- Keeps two battery cells from dropping out under a robot car, and takes the scrapes when it grounds.
- Datum: midway between two M3 standoffs, which are 88 mm apart along the car. Their lower ends are 16.5 mm above the floor.
- The cells, 18.4 mm in diameter and 68 mm long, lie side by side along the car, 20 mm between their axes. Their undersides are 0.4 mm above the standoffs' ends.
- The cells' open holder is 77 × 41 mm, centred on the datum.
- It must come off with a screwdriver for each charge.
- At least 6 mm must stay free above the floor, screw heads included.
- Worst load: the car's weight, 10 N, on the middle.
- 2,000 a year, used in classrooms.

The guard covers the holder's open side, so its body is 77 × 41 mm. At each end an 11 mm wide lug reaches out to a standoff, with a 3.4 mm hole for one M3 screw. Two screws are all that charging needs.

Laser-cut acrylic, 3 mm thick, gives the outline without a tool. All corners, including those where lug meets body, have a 4 mm radius, so that no sharp notch starts a crack.

If the car grounds on the middle, 10 N over 88 mm gives 220 N mm. On 41 × 3² / 6 = 62 mm³ that is 3.6 MPa. The plate then bends by about 0.5 mm and just touches the cells, which share the load.

The underside is 13.5 mm above the floor. Screw heads of 2.4 mm leave 11 mm.

The model, in OpenSCAD:

```openscad
// Cell guard.

$fn = 96;

SIDES = [-1, 1];
DECK_T = 3;
CLEAR_3 = 3.4;  // clearance hole for M3 thread
TRAY_SIZE = [77, 41];
GUARD_REACH = 44;
GUARD_LUG = 5.5;
GUARD_CORNER = 4;
GUARD_HOLES = [for (end = SIDES) [end * GUARD_REACH, 0]];

eps = 0.01;

module plate() {
    // outer corners, then inner corners
    offset(r = GUARD_CORNER) offset(delta = -GUARD_CORNER)
    offset(r = -GUARD_CORNER) offset(delta = GUARD_CORNER)
    union() {
        square(TRAY_SIZE, center = true);
        square([2 * (GUARD_REACH + GUARD_LUG), 2 * GUARD_LUG], center = true);
    }
}

module guard() {
    difference() {
        linear_extrude(DECK_T) plate();
        for (p = GUARD_HOLES)
            translate([p[0], p[1], -eps])
                cylinder(d = CLEAR_3, h = DECK_T + 2 * eps);
    }
}

guard();
```
